Behind a small tilting camera, this piece closes the housing, holds the board on its seats and keeps any pull on the ribbon, up to 11 N, away from the connector. The housing's opening is 27.9 × 28.6 mm and 3.8 mm deep; take its centre and its rear plane as datum. The board's back lies 4.8 mm in, with holes 10.5 mm to each side, 3.3 mm below and 9.2 mm above centre. Behind them the housing has pilots for 2 × 8 mm pan-head screws whose heads must bear 1.6 mm in. The ribbon, 16 mm wide, leaves the board downward through a 16.6 mm notch; its stiff end has its rear face 3.6 mm in and a foam strip in front of it. It must bend no tighter than 2 mm radius and leave at the upper rear. As the housing tilts down, the pan servo's lead comes close behind its lower half. The camera gives off about 1 W in a room of up to 30 °C. Make 50 a year.

Clamping, cable grip and cooling share one PLA plate, printed solid on its outer face so that the bar and keeper are loaded along their beads.

- The plate is 27.5 × 28.2 mm and 1.4 mm thick, 0.2 mm a side in the opening. Its rim is 3.6 mm deep, so it stays 0.2 mm off the rebate's floor and the screws clamp the board.
- Four pads reach in 4.8 mm to the board, with the screw heads sunk 1.6 mm.
- A 16 mm wide bar at the lower edge presses the stiff end on the foam. Its round nose, 1.8 mm in radius, lies inside the ribbon's loop and runs out at 45° to print.
- The ribbon goes in at a window, under a 3.2 mm keeper and out at a slot with eased edges.
- Side vents, grille and slot give about 150 mm² for air. At 30 °C the board is still estimated at up to 58 °C, 3 °C above PLA's 55 °C, so PLA fails in the room asked for. Before it is made, this cover must change to ABS, good to about 85 °C, and so must the housing, whose seats touch the same board.

CAD program (FreeCAD, mm):

```python
"""Back cover. The outer face lies on z = 0."""

from math import cos, radians, sin, tan

import FreeCAD as App
import Part
from FreeCAD import Vector

SLIDE = 0.3  # a side, where a print takes a board
PUSH = 0.2  # a side, where a piece is pushed or glued into a print
MOUTH = 0.3
HOUSING_W = 33.5
HOUSING_H = 32
BACK_X = 11.8
WALL = 1.7
SIDE_WALL = 2.8
BOARD_H = 24
BOARD_T = 1.1
BOARD_RISE = 2.5
BOARD_HOLE_PITCH = (21, 12.5)
BOARD_X, LENS_Z = 17.7, -3.3
BOARD_HOLES = [(side * BOARD_HOLE_PITCH[0] / 2, row * BOARD_HOLE_PITCH[1]) for side in (1, -1) for row in (0, 1)]
BOARD_FOOT = BOARD_RISE - BOARD_H / 2
POCKET_FOOT = LENS_Z + BOARD_FOOT - SLIDE
RIBBON_W = 16
RIBBON_T = 0.2
RIBBON_END_T = 0.3
RIBBON_Z = -BOARD_T - 1  # the film's middle, in the camera's connector
COVER_T = 1.4
REBATE_CORNER = 0.6
RAIL_W = 2
PAD_D, PAD_BOSS_D, COVER_HOLE, COVER_RECESS_D, COVER_RECESS = 4.2, 6.2, 2.4, 4.2, 1.6
SLOT_W, SLOT_H, KEEPER_H = RIBBON_W + 2 * SLIDE, 4.6, 3.2
GRILLE_SLOT, GRILLE_PITCH, GRILLE_SLOTS, GRILLE_Z = (1.6, 4.4), 2.8, 5, 10.2
SIDE_VENT, SIDE_VENT_Z = (2, 5), (-9.1, 3)
REBATE_W, REBATE_H = HOUSING_W - 2 * SIDE_WALL, HOUSING_H - 2 * WALL
KEEPER_FOOT = LENS_Z + COVER_RECESS_D / 2
SLOT_FOOT = KEEPER_FOOT + KEEPER_H
GRIP_X = BOARD_X + RIBBON_Z + RIBBON_T / 2  # the ribbon's contact side
BAR_H = GRIP_X - RIBBON_END_T - BACK_X
BAR_FLAT = 1.4  # its nose stays 0.6 inside the ribbon's loop, which so can give if it touches a screw head under the tilted housing


def chamfered_rectangle(width, height, corner):
    x, y = width / 2, height / 2
    points = [
        Vector(x, y - corner, 0),
        Vector(x - corner, y, 0),
        Vector(corner - x, y, 0),
        Vector(-x, y - corner, 0),
        Vector(-x, corner - y, 0),
        Vector(corner - x, -y, 0),
        Vector(x - corner, -y, 0),
        Vector(x, corner - y, 0),
    ]
    return Part.Face(Part.makePolygon(points + points[:1]))


def bar_section():
    """Seen from the cover's edge: a flat that grips the ribbon's stiff end, and a round nose for its loop, which runs out at 45 degrees to print."""
    radius, foot = BAR_H / 2, POCKET_FOOT - BAR_FLAT
    x = -RIBBON_W / 2
    top = Vector(x, foot, BAR_H)
    tip = Vector(x, foot - radius, radius)
    end = Vector(x, foot - radius * sin(radians(45)), radius - radius * cos(radians(45)))
    nose = Part.Arc(top, tip, end).toShape()
    rest = Part.makePolygon([
        end,
        Vector(x, foot - radius * tan(radians(22.5)), 0),
        Vector(x, POCKET_FOOT, 0),
        Vector(x, POCKET_FOOT, BAR_H),
        top,
    ])
    return Part.Face(Part.Wire([nose] + rest.Edges))


def block(width, height, depth, x, foot, z=0):
    """A box centred on x that stands on y = foot."""
    return Part.makeBox(width, height, depth, Vector(x - width / 2, foot, z))


width, height = REBATE_W - 2 * PUSH, REBATE_H - 2 * PUSH
inner_w = width - 2 * RAIL_W
pad_h = BOARD_X - BOARD_T - BACK_X
screws = [Vector(x, y + LENS_Z, 0) for x, y in BOARD_HOLES]

# Plate, with a rim that carries the bar
cover = chamfered_rectangle(width, height, REBATE_CORNER).extrude(Vector(0, 0, BAR_H))
cover = cover.makeChamfer(MOUTH, [e for e in cover.Edges if abs(e.CenterOfMass.z - BAR_H) < 1e-4])
cover = cover.cut(block(inner_w, height, BAR_H, 0, POCKET_FOOT, COVER_T))
cover = cover.fuse(bar_section().extrude(Vector(RIBBON_W, 0, 0))).removeSplitter()

# Bosses and pads that hold the camera's board on its seats, with the screws' heads sunk in them
bosses = [Part.makeCylinder(PAD_BOSS_D / 2, BAR_H, p) for p in screws]
pads = [Part.makeCylinder(PAD_D / 2, pad_h, p) for p in screws]
cover = cover.multiFuse(bosses + pads).removeSplitter()
for p in screws:
    cover = cover.cut(Part.makeCylinder(COVER_RECESS_D / 2, COVER_RECESS, p))
    cover = cover.cut(Part.makeCylinder(COVER_HOLE / 2, pad_h + 2, p - Vector(0, 0, 1)))

# The ribbon's way: in at a window, which also leaves room for the pan servo's lead, under the keeper, and out at a slot
cover = cover.cut(block(SLOT_W, SLOT_FOOT - POCKET_FOOT, BAR_H, 0, POCKET_FOOT, COVER_T))
cover = cover.cut(block(SLOT_W, KEEPER_FOOT - POCKET_FOOT, COVER_T, 0, POCKET_FOOT))
cover = cover.cut(block(SLOT_W, SLOT_H, COVER_T, 0, SLOT_FOOT))

# The lower screws' recesses open into the window, so that no thin wall stands between
cover = cover.cut(block(BOARD_HOLE_PITCH[0], COVER_RECESS_D, COVER_RECESS, 0, LENS_Z - COVER_RECESS_D / 2))
cover = cover.removeSplitter()

# The edges that the ribbon is drawn over are eased
crosswise = [e for e in cover.Edges if abs(e.BoundBox.XLength - SLOT_W) < 1e-3 and abs(e.Length - SLOT_W) < 1e-3]
slot_edges = [e for e in crosswise if SLOT_FOOT - MOUTH < e.CenterOfMass.y < SLOT_FOOT + SLOT_H + MOUTH]
foot_edges = [e for e in crosswise if e.CenterOfMass.distanceToPoint(Vector(0, POCKET_FOOT, 0)) < 1e-3]
cover = cover.makeChamfer(MOUTH, slot_edges + foot_edges)

# Vents for the camera's heat: air comes in at the sides and leaves by the slot and the grille
for i in range(GRILLE_SLOTS):
    x = (i - (GRILLE_SLOTS - 1) / 2) * GRILLE_PITCH
    cover = cover.cut(block(*GRILLE_SLOT, COVER_T, x, GRILLE_Z - GRILLE_SLOT[1] / 2))
for z in SIDE_VENT_Z:
    for side in (1, -1):
        x = side * (inner_w - SIDE_VENT[0]) / 2
        cover = cover.cut(block(*SIDE_VENT, COVER_T, x, z - SIDE_VENT[1] / 2))

result = cover.removeSplitter()
Part.show(result)
```
